Background: the motor shaft of a wheel drive turns the first planetary stage through this part. Motor and gearbox are separate units, pushed together blind. Distances run toward the motor from the face of a bronze thrust bush.

- Three planets with 27 teeth, module 2, 20°, lie 45 mm off the axis, from 1.2 to 17.2 mm. The ring has 72 teeth, and the stage must give 5:1.
- The motor shaft has an outer spline of module 1, 20 teeth, 20°, from 9 to 19 mm. Behind it a 17.2 mm neck runs back to a shoulder, 25 mm across, at 30.2 mm. Ahead of the spline the shaft narrows to 19.2 mm at 7 mm, keeps that to 5 mm and tapers to 15 mm at 2 mm; from there an 11.7 mm pilot runs on into the bush.
- Built-up lengths and the hot shaft's growth need 1.2 mm of end play at that shoulder.
- The part must be free to centre itself between the planets.
- 38 N m in a brake stop, 2,350 rpm, gear oil.
- 400 a year.

A ratio of 5:1 with a fixed 72-tooth ring needs 72 / 4 = 18 teeth. Their root diameter is 31 mm, which leaves over 4 mm of steel round the shaft's spline, so the sun can be a loose sleeve and need not be cut on the shaft. Loose on its spline, it finds its own place between the planets.

The toothed face is 18 mm long and covers the 16 mm planets with 1 mm to spare at each end. Behind it a plain sleeve, 30 mm across, runs back toward the shaft's shoulder. The whole is 28.8 mm long, which leaves 0.2 mm at the bush and 1.2 mm at the shoulder.

The inner spline is broached right through, and a 1 mm chamfer helps the shaft in. In a stop its flanks bear about 13 MPa. The part is turned from 16MnCr5, broached, hobbed and case hardened, and the face that rubs on the bronze is ground.

The model, in build123d:

```python
"""First sun.

Z = 0 is its end toward the motor, and Z runs toward the wheel; the thrust bush's face lies at Z = 29.
"""

import math
from build123d import *

CARRIER1_Z = 340
SLIP = 0.04
LEAD = 0.5  # lead-in chamfer
SUN = (2, 18)
MOTOR_SPLINE = (1, 20)
PRESSURE_ANGLE, BACKLASH = 20, 0.08  # off each wheel, as the flanks stay unground after hardening
FLOAT = 0.2
SUN1_Z = 311
SUN1_SLEEVE_R = 15
SUN1_FACE = 18
SUN1_L = CARRIER1_Z - FLOAT - SUN1_Z
UP = (0, 0, 1)


def polar(radius, angle):
    return radius * math.cos(math.radians(angle)), radius * math.sin(math.radians(angle))


def section(corners):
    """Half section of a round piece; a corner's third number rounds it."""
    with BuildSketch(Plane.XZ) as half:
        Polygon(*[c[:2] for c in corners], align=None)
        for c in corners:
            if len(c) == 3:
                fillet(half.vertices().sort_by_distance((*c[:2], 0))[0], c[2])
    return half.sketch


def land(radius, z0, z1, start=LEAD, end=LEAD):
    """A diameter from z0 to z1 with its chamfers; negative chamfers open a bore."""
    first = [(radius - start, z0), (radius, z0 + abs(start))] if start else [(radius, z0)]
    last = [(radius, z1 - abs(end)), (radius - end, z1)] if end else [(radius, z1)]
    return first + last


def bore(radius, z0, z1, start=LEAD, end=LEAD):
    return land(radius, z0, z1, -start, -end)


def turned(outside, inside=None):
    """Half section between an outer and an inner profile, both listed toward the wheel."""
    inside = inside or [(0, outside[0][1]), (0, outside[-1][1])]
    return section(outside + inside[::-1])


def tip_radius(gear):
    return gear[0] * (gear[1] / 2 + 1)


def flank(gear, low, high, thicker):
    """(radius, half angle of the tooth) along an involute flank."""
    module, teeth = gear
    pressure = math.radians(PRESSURE_ANGLE)
    base = module * teeth / 2 * math.cos(pressure)
    points = []
    for step in range(6):
        r = low + (high - low) * step / 5
        roll = math.acos(min(base / r, 1))
        half = (math.pi / 2 + thicker / module) / teeth + math.tan(pressure) - pressure - math.tan(roll) + roll
        points.append((r, math.degrees(half)))
    return points


def tooth_gaps(gear, z):
    """The gaps of a hobbed wheel that has a tooth on X."""
    module, teeth = gear
    root, half = module * (teeth / 2 - 1.25), 180 / teeth
    side = flank(gear, root + 0.5 * module, tip_radius(gear) + 0.15 * module, -BACKLASH)
    left, right = [polar(r, half - a) for r, a in side], [polar(r, a - half) for r, a in side]
    with BuildSketch() as gap:
        with BuildLine():
            Spline(*left)
            Line(left[-1], right[-1])
            Spline(*right)
            ThreePointArc(right[0], (root, 0), left[0])
        make_face()
    with BuildSketch(Plane.XY.offset(z)) as gaps:
        with PolarLocations(0, teeth, half):
            add(gap.sketch)
    return gaps.sketch


def broach(gear, low, high, play):
    """The opening inside inner teeth that reach from radius high in to low, with a gap on X."""
    side, step = flank(gear, low, high, play), 360 / gear[1]
    rise, fall = [polar(r, -a) for r, a in side], [polar(r, a) for r, a in side[::-1]]
    with BuildLine() as pitch:
        Spline(*rise)
        Line(rise[-1], fall[0])
        Spline(*fall)
        Line(fall[-1], polar(low, step - side[0][1]))
    with BuildSketch() as opening:
        add(Face(Wire([Rot(0, 0, k * step) * edge for k in range(gear[1]) for edge in pitch.edges()])))
    return opening.sketch


SUN1_TEETH = (MOTOR_SPLINE, 9.6, 11.15, SLIP)
SUN1_OUT = land(SUN1_SLEEVE_R, 0, SUN1_L - SUN1_FACE, end=0) + land(tip_radius(SUN), SUN1_L - SUN1_FACE, SUN1_L)
SUN1_IN = bore(SUN1_TEETH[1] + 0.1, 0, SUN1_L, 1)

with BuildPart() as sun:
    revolve(turned(SUN1_OUT, SUN1_IN), Axis.Z)
    extrude(tooth_gaps(SUN, SUN1_L - SUN1_FACE), SUN1_FACE, UP, mode=Mode.SUBTRACT)
    extrude(broach(*SUN1_TEETH), SUN1_L, UP, mode=Mode.SUBTRACT)

result = sun.part
```
